First gear of a small drive: it sits on the motor and turns a crown gear at right angles, at a 3:1 reduction. 200,000 a year, in a greased, closed box.

Measure along the shaft from the motor's front face. The shaft is 2 mm, knurled, and ends at 9.4 mm; the motor's nose ends at 1.6 mm. The crown gear is acetal with 30 teeth of module 0.5 and a 20-degree pressure angle. Its teeth lie between 5.9 and 7.1 mm; their tips stand 2.2 mm from the shaft's axis and their roots 3.3 mm. Another set of teeth on the crown gear begins at 10.8 mm and must not be touched.

The motor runs at 8,000 rpm and gives 3 mN m when stalled.

A 3:1 reduction to 30 teeth means ten teeth here. So few teeth have thin roots, so I shift the profile outward by 0.3 module. The root circle becomes 4.05 mm, which leaves 1 mm of material round the shaft, and the tips at 6.3 mm still clear the crown gear's roots by 0.15 mm.

PA6 is chosen to run against acetal, since unlike plastics wear each other less. At stall the tooth force is 3 / 2.5 = 1.2 N, by Lewis 1.2 / (1.2 x 0.5 x 0.25) = 8 MPa, little for nylon.

The bore is 1.95 mm for a press fit on the knurl, with a lead-in on the motor's side. The gear is 4.5 mm long, far more than the 1.2 mm of contact, to give the press fit its grip. Pressed flush with the shaft's end, it covers 4.9 to 9.4 mm and stays 1.4 mm clear of the other teeth.

The part in build123d (millimetres):

```python
"""Motor pinion. It is pressed on flush with the end of the motor's shaft: that end is at z = 0, 9.4 mm from the motor's front face, and z runs toward the motor."""

import math
from build123d import *

def polar(radius, angle, about=(0, 0)):
    return about[0] + radius * math.cos(math.radians(angle)), about[1] + radius * math.sin(math.radians(angle))


LEAD_IN = 0.3
SHAFT_PRESS = 1.95
MODULE, PRESSURE, BACKLASH, SHIFT = 0.5, math.radians(20), 0.08, 0.3
MOTOR_TEETH = 10
MOTOR_PINION_W = 4.5


def outline(points, plane=Plane.XY):
    """A polygon; a third number rounds that corner."""
    corners = [p[:2] for p in points]
    clockwise = sum(a[0] * b[1] - a[1] * b[0] for a, b in zip(corners, corners[1:] + corners[:1])) < 0
    with BuildSketch(plane) as sketch:
        Polygon(*(corners[::-1] if clockwise else corners), align=None)
        for x, y, radius in (p for p in points if len(p) == 3):
            fillet(sketch.vertices().sort_by_distance((x, y))[0], radius)
    return sketch.sketch


def drawn(sketch, z0, z1, draft=0, mode=Mode.ADD):
    """Extrudes a sketch up or down from z0 to z1; it narrows on the way by its draft."""
    solid = extrude(sketch, abs(z1 - z0), dir=(0, 0, 1), taper=draft, mode=Mode.PRIVATE)
    add(Pos(0, 0, z0) * (solid if z1 > z0 else solid.mirror(Plane.XY)), mode=mode)


def turned(points, mode=Mode.ADD):
    """Revolves an outline of (radius, height) about z."""
    add(revolve(outline(points, Plane.XZ), Axis.Z, mode=Mode.PRIVATE), mode=mode)


def hole(d, mouth, end, draft=0):
    """A cored hole with a lead-in at its mouth; straight where it grips or bears."""
    lead, taper = math.copysign(LEAD_IN, end - mouth), abs(end - mouth) * math.tan(math.radians(draft))
    turned([(0, mouth), (d / 2 + LEAD_IN, mouth), (d / 2, mouth + lead), (d / 2 - taper, end), (0, end)], Mode.SUBTRACT)


def involute(angle):
    return math.tan(angle) - angle


def tooth_thickness(module, shift):
    return module * (math.pi / 2 + 2 * shift * math.tan(PRESSURE)) - BACKLASH / 2


def half_tooth(teeth, shift, radius):
    """Half the angle that a spur tooth fills at a radius."""
    base = MODULE * teeth / 2 * math.cos(PRESSURE)
    return tooth_thickness(MODULE, shift) / (MODULE * teeth) + involute(PRESSURE) - involute(math.acos(min(base / radius, 1)))


def toothed(teeth, root, flank):
    """A gear's outline, with a tooth on +x, from three (radius, half angle) points of a flank."""
    edges, pitch = [], 360 / teeth
    for middle in (k * pitch for k in range(teeth)):
        up, down = ([polar(r, middle + side * math.degrees(a)) for r, a in flank] for side in (-1, 1))
        foot = math.degrees(flank[0][1])
        start, end, following = (polar(root, middle + a) for a in (-foot, foot, pitch - foot))
        if flank[0][0] > root + 1e-6:
            edges += [Edge.make_line(start, up[0]), Edge.make_line(down[0], end)]
        edges += [Edge.make_three_point_arc(*up), Edge.make_line(up[2], down[2]), Edge.make_three_point_arc(*down[::-1]), Edge.make_line(end, following)]
    face = Face(Wire(edges))
    return face if face.normal_at().Z > 0 else -face


def spur(teeth, shift):
    r = MODULE * (teeth / 2 + shift)
    root, tip = r - 1.25 * MODULE, r + MODULE
    low = max(root, MODULE * teeth / 2 * math.cos(PRESSURE))
    return toothed(teeth, root, [(x, half_tooth(teeth, shift, x)) for x in (low, low + 0.4 * (tip - low), tip)])


with BuildPart() as pinion:
    drawn(spur(MOTOR_TEETH, SHIFT), 0, MOTOR_PINION_W)
    hole(SHAFT_PRESS, MOTOR_PINION_W, 0)

result = pinion.part
```
